Each end wall of a mower's electrical box has a square service opening, 76 mm wide with 8 mm corner radii, and this part closes it against rain, dust and hose water. Four M5 threads, open to the inside of the box, surround the opening on a 98 mm square about the same centre, and a soft gasket lies between wall and cover. It carries no load except its screws and the odd knock, must come off with one hand tool, and is needed 600 times a year.

A flat plate is all the opening asks for, as long as it stays flat between its screws. I laser-cut it from 2 mm DC01 and powder-coat it.

The plate is 120 mm square, which gives the gasket a land 22 mm wide on every side of the opening. The screws stand in the middle of that land, 11 mm from the edge, so they press the gasket evenly to both sides and water that creeps in under a screw's head still has gasket to pass on its way to the opening. The gasket can't stop water that follows the thread itself into the box, so each screw needs a rubber-faced sealing washer under its head.

The holes are 5.5 mm, so four screws drop in without fitting work. Corners have an 8 mm radius, which leaves no sharp point at hand height, and the edges are tumbled before coating. The shape is symmetrical, so it fits either end and any way round.

The part in FreeCAD (millimetres):

```python
"""End cover. It lies in the YZ plane, with only y and z as on the mower: its centre, and the opening's, is at y = 532, z = 459."""

import FreeCAD as App
import Part
from FreeCAD import Vector

SIDES = (1, -1)  # both ways from the centre
CLEARANCE = {3: 3.4, 4: 4.5, 5: 5.5, 6: 6.6, 8: 9, 10: 11, 12: 13}  # holes for screws
BOX_T = 2
HATCH = (532, 459)
HATCH_SIZE = (120, 120)
HATCH_MARGIN = 11
HATCH_CORNER = 8
HATCH_SCREWS = [(HATCH[0] + u * (HATCH_SIZE[0] / 2 - HATCH_MARGIN), HATCH[1] + v * (HATCH_SIZE[1] / 2 - HATCH_MARGIN)) for u in SIDES for v in SIDES]
t = BOX_T

plate = Part.makeBox(t, *HATCH_SIZE, Vector(-t / 2, HATCH[0] - HATCH_SIZE[0] / 2, HATCH[1] - HATCH_SIZE[1] / 2))
corners = [e for e in plate.Edges if abs(e.BoundBox.XLength - t) < 0.01]  # the four edges along x
plate = plate.makeFillet(HATCH_CORNER, corners)
holes = [Part.makeCylinder(CLEARANCE[5] / 2, t + 2, Vector(-t / 2 - 1, y, z), Vector(1, 0, 0)) for y, z in HATCH_SCREWS]

result = plate.cut(holes)
Part.show(result)
```
